A flat belt, 20 wide and 1.2 thick, runs at 5.5 m/s and has to turn a small spindle at 4,000 to 5,000 rpm. The part wanted is the pulley on that spindle.

The spindle is 9.97 across. From its free end, the belt runs between 2 and 22, and a flat 7 long and 0.5 deep is centred at 26, ready for a set screw. At 30 stands a loose ring, 25 across, that the pulley must keep against the bearing behind it.

Torque is 0.4 N m, and the belt's side pull 110 N. Two other pulleys in the loop are crowned and guide the belt. A second pulley like this comes as near as 26.8 between axes, and the belt passes between the two. Dusty air, 1,000 pieces a year for 500 machines.

Speed settles the diameter. At 22 across, the middle of the belt runs on 23.2, and 5.5 m/s gives about 4,530 rpm. Two such pulleys at 26.8 centres leave 4.8 between them for the 1.2 belt.

The rim is a plain cylinder, since the other pulleys guide the belt. It is 30 long, so the pulley reaches from the spindle's end to the loose ring and holds it.

The set screw is an M4 at 26. Its hole begins at 24, 2 beyond the belt's edge, so the belt never runs over it. At the flat, 4.5 from the axis, 0.4 N m makes about 90 N.

I turn it from free-cutting steel 11SMnPb30, with rim and reamed 10 mm bore in one chucking so that they run true. Blackening is thin enough to leave the bore's fit alone.

The part in build123d (millimetres):

```python
"""Spindle pulley."""

from build123d import *

BEARING = (10, 22, 6)                               # 6900, sealed: bore, outside, width
PULLEY_D, PULLEY_W, PULLEY_X = 22, 30, 26
PULLEY_SCREW = 26                                   # set screw, from the face at the spindle's free end
BELT_X = 28
BELT_W = 20


def facing(at, way):
    """A place whose z points the given way."""
    return Location(Plane(origin=at, z_dir=way))


def drill(places, diameter, depth):
    """Flat-bottomed holes that go in against each place's z."""
    return [place * Solid.make_cylinder(diameter / 2, depth, Plane.XY.offset(-depth)) for place in places]


def pulley_blank(diameter, crown):
    """A crown, if there is one, rises under the belt to keep it on its track; at 0 the rim is plain."""
    r, middle = diameter / 2, BELT_X + BELT_W / 2 - PULLEY_X
    with BuildPart() as blank:
        with BuildSketch(Plane.XZ):
            Polygon((0, 0), (r - crown - 0.6, 0), (r - crown, 0.6), *([(r, middle - 4), (r, middle + 4)] if crown else []),
                    (r - crown, PULLEY_W - 1), (r - crown - 1, PULLEY_W), (0, PULLEY_W), align=None)
        revolve(axis=Axis.Z)
    return blank.part


with BuildPart() as pulley:
    add(pulley_blank(PULLEY_D, 0))
    Hole(BEARING[0] / 2)
    add(drill([facing((0, PULLEY_D / 2, PULLEY_SCREW), (0, 1, 0))], 4, PULLEY_D / 2), mode=Mode.SUBTRACT)      # M4

result = pulley.part
```
